In a robot joint, cables pass through the middle of a hollow motor shaft that spins at up to 2960 rpm. Your tube lines that passage. It turns slowly with the joint's output, and also carries the output's encoder ring.

From the tube's output end: the first 12 mm sit in the output flange, in a bore of 22.05 mm. From 51 to 58 mm, a lip seal in the spinning shaft runs on the tube; it is a 22 x 35 x 7 seal and keeps the gear's grease in. The encoder ring, bore 21.03 mm, sits from 195 to 200 mm and needs a stop on its inner side. A plain bush of 21 mm bore supports the tube from 203 to 207 mm.

Two cores of 5.2 mm and a 5 mm bundle go through, and twist. A ribbed cable bush, made for a 19 mm bore and 17.3 mm wide inside, is pushed into each end of the tube to keep them off its edges. The tube is pushed through the seal from the output side. 600 a year.

The seal decides the material. Its lip passes over the tube at π × 22 mm × 49 rev/s = 3.4 m/s, which would groove soft steel or aluminium. So the tube is 42CrMo4, turned, hardened and ground where the lip runs.

It is 207 mm long, from the flange to the far side of the bush. A 1.5 mm wall leaves a bore of 19 mm, which takes the cable bushes; the 17.3 mm inside them is enough for the three cables to twist without pinching. The bushes cover the bore's edges, so these stay square.

The outside is 22 mm, and the tail behind the encoder's stop is 21 mm. A short cone, 1.5 mm long, joins the two and does two jobs. As the tube goes in tail first, it spreads the seal's lip gently; afterwards the encoder ring slides on from the other end and stops against it. The ring can therefore come off again, and the tube can be drawn out with the flange. The flange end is plain, for a bonded seat.

The model, in build123d:

```python
"""Shoulder cable tube. Hardened and ground where the inner seal runs. The cone before its tail leads the seal on, and then stops the output encoder ring.
The tube's output end is at z = 6, and its tail points to +z."""

import math
from build123d import *

class Sizes:
    """A set of named sizes."""

    def __init__(self, **sizes):
        self.__dict__.update(sizes)


CAP = "ISO4762"
SUNK = "ISO10642"
RIM_SLOPE = 17
WEB_Z = 4
PILOT = 4
BEARING_W = 7
WINDING = 6
COVER_T = 9
COVER_PILOT = 3
READER_H = 15
PLATE_T = 4
BOARD_T = 1.6
BOARD_POST = 12
SPACER_T = 1
LEAD_IN = 1.5
MAIN_STAGE = Sizes(name="Main", back=-80, front=52, half=42, corner=14, hole_r=14, link=(35, 35, 10), bus=(44, 12, 10), motor=(-73, 14, 10),
                   brake_y=26, encoder_y=-22, screws=[(20, -36), (20, 36)], reliefs=[(-90, -59.5, 22), (36, 62, 20)])


def joint_size(**sizes):
    """One size of joint, with the stations along its axis worked out."""
    j = Sizes(**sizes)
    j.low = j.rim - (2 * j.r + j.bulge) * math.tan(math.radians(RIM_SLOPE))
    j.inner_r = j.r - j.wall
    j.gear_end = j.back + PILOT
    j.floor = j.gear_end + 1
    j.front_bearing = j.floor + j.shaft_seal + 2
    j.stator = j.front_bearing + BEARING_W + 9
    j.cover = j.stator + j.stack + WINDING + 4
    j.rear_bearing = j.cover - COVER_PILOT
    j.brake = j.cover + COVER_T
    j.encoder = j.brake + j.brake_h + 1
    j.plate = j.brake + j.brake_h + READER_H
    j.power = j.plate + PLATE_T + SPACER_T
    j.control = j.power + BOARD_T + BOARD_POST
    j.wall_r = (j.stator_r + j.carrier_r) / 2
    j.rotor_seat_r = j.shaft_r + 2
    j.brake_screw_r = j.brake_r - j.brake_d - 1
    j.reader_r = j.hub_r + 16
    j.brake_screw = (CAP, j.brake_d, j.brake_h + 10)
    j.brake_hub_r = j.hub_r + j.key
    j.shim = j.rear_bearing + BEARING_W
    j.nose = j.gear_end - j.hub - j.inner_seal[1]
    j.tail_r = j.tube_r - 0.5
    j.tail = j.encoder + 6
    j.cheek = math.ceil(j.wall_r / 2 + 3.5)
    j.clock_pin = (j.pin, j.spigot_wall + 6)
    j.dowel_seat = j.face - WEB_Z - 3
    return j


SHOULDER = joint_size(
    name="Shoulder", r=95, neck_r=93, bulge=42, axis=117, neck=120, step=49, rim=230, top=276, edge=20, step_r=8, blend=5,
    wall=6, spigot_r=82, spigot=22, spigot_wall=14, band=22, necks=20, neck_screw=(SUNK, 8, 25), pin=6, seal_r=92, seal=8, lip_r=88,
    face=14, boss_r=22, out_r=41, out_screw=(CAP, 12, 25), dowel=8, race=26, race_r=57, roller_r=70, rollers=(29, 51), gear_r=90, spline=66, back=75,
    pilot_r=62, groove_r=68, seat=85, ring=16, bolt_r=83, bolts=12, bolt=(CAP, 8, 70), carrier_r=64, stator_r=57.5, rotor_r=38, stack=50,
    shaft_r=22.5, bearing_r=29, shaft_seal=7, inner_seal=(17.5, 7), hub_r=21, hub=15, bore_r=17, key=4, tube_r=11, tube_wall=1.5,
    brake_r=52, brake_h=20, brake_d=4, cap_screw=(CAP, 4, 8), boss_inset=16, boss_angle=50, lead=5.2, lead_way=20, stage=MAIN_STAGE, fan=True,
    gear=45, ratio=120, rated=806, peak=1070, tilt=1180, motor="115x50, 48 V, 9.5 N m, 28 N m peak, 0.15 N m/A, 9 mOhm a phase", holds=10, bearing="6809",
    grams=dict(gear=8400, stator=1600, rotor=600, brake=900))


def half_section(*corners):
    """The sketch to revolve about z, through (radius, height) corners; a third number chamfers that corner."""
    points = []
    for before, corner, after in zip(corners[-1:] + corners[:-1], corners, corners[1:] + corners[:1]):
        here = Vector(*corner[:2])
        points += [here + (Vector(*other[:2]) - here).normalized() * corner[2] for other in (before, after)] if corner[2:] else [here]
    return Plane.XZ * Face(Wire.make_polygon(points))


S = SHOULDER
j = S

with BuildPart() as part:
    inner, z0, z1 = j.tube_r - j.tube_wall, WEB_Z + 2, j.plate + PLATE_T
    revolve(half_section((inner, z0), (j.tube_r, z0, 0.4), (j.tube_r, j.tail - LEAD_IN), (j.tail_r, j.tail), (j.tail_r, z1, 0.3), (inner, z1)), Axis.Z)

result = part.part
```
